- Covers a cluster of six LEDs in a drone's floodlight and spreads their light.
- Datum: middle of the cluster, on the inner face of the lamp's front wall; z points out through the wall.
- The wall has six 6.4 mm holes, three across and two high, 9.5 mm apart, and is 2.2 mm thick at the holes.
- The plate goes in from behind and is bonded to the inner face.
- The LED board stands 5.8 mm behind that face.
- Flat room on the inner face: 15.6 mm to each side of the middle and 11 mm toward the lamp's lower end.
- The lenses should be seen from outside, and splashes kept out.
- 60 a year.

Six loose lenses would mean six glue joints to align. One plate carries them all, and the wall's holes locate it. At 60 a year a mould isn't worth its price, so the plate is printed in translucent resin, lenses up, which needs no polishing to scatter light.

The base is 29 × 19.5 mm and 0.8 mm thick. It overlaps the outer holes by 1.8 mm, a continuous line for glue, and leaves 5 mm to the board for the LEDs. Each lens is 5.4 mm across, so it has 0.5 mm of play all round in its hole and small errors of pitch do no harm.

That play also lets the whole plate sit 0.5 mm off centre, and then 1.3 mm of the glue line is left along one side. With a base 1 mm smaller all round it would be only 0.3 mm, which can't be relied on to keep splashes out. Even off centre, the base lies within the flat room: it reaches 15 mm to the side and 10.25 mm toward the lamp's lower end.

The lenses are 2.6 mm tall and end 0.4 mm outside the wall. Their top edges are rounded by 1.6 mm, which leaves a small flat in the middle and a domed rim.

CAD program (build123d, mm):

```python
"""Small lens plate."""

from build123d import *

LED_PITCH = 9.5
ADD = Mode.ADD
ON_FACE = (Align.CENTER, Align.CENTER, Align.MIN)


def span(a, b=None):
    """Limits in rising order; one number gives plus and minus."""
    return (-a, a) if b is None else (min(a, b), max(a, b))


def outline(points, r=0, grow=0):
    """A polygon, grown or shrunk, with rounded corners."""
    turn = sum(a[0] * b[1] - a[1] * b[0] for a, b in zip(points, [*points[1:], points[0]]))
    with BuildSketch() as sketch:
        Polygon(*(points if turn > 0 else points[::-1]), align=None)
        if grow:
            offset(amount=grow, kind=Kind.INTERSECTION)
        if r:
            fillet(sketch.vertices(), r)
    return sketch.sketch


def rectangle(us, vs, r=0):
    return outline([(us[0], vs[0]), (us[1], vs[0]), (us[1], vs[1]), (us[0], vs[1])], r)


def pad(sketch, plane, limits, mode=ADD):
    """Extrudes a sketch between two distances from a plane; on Plane.XZ they are values of y."""
    a, b = (-limits[1], -limits[0]) if plane == Plane.XZ else limits
    extrude(plane.offset(a) * sketch, amount=b - a, dir=plane.z_dir, mode=mode)


def block(xs, ys, zs, r=0, mode=ADD):
    pad(rectangle(xs, ys, r), Plane.XY, zs, mode)


rows = 2

with BuildPart() as plate:
    block(span(LED_PITCH + 5), span((rows - 1) * LED_PITCH / 2 + 5), (-0.8, 0), 3)  # overlaps the outer holes by 1.8 for the glue
    with GridLocations(LED_PITCH, LED_PITCH, 3, rows):
        Cylinder(2.7, 2.6, align=ON_FACE)
    fillet(plate.edges().group_by(Axis.Z)[-1], 1.6)

result = plate.part
```
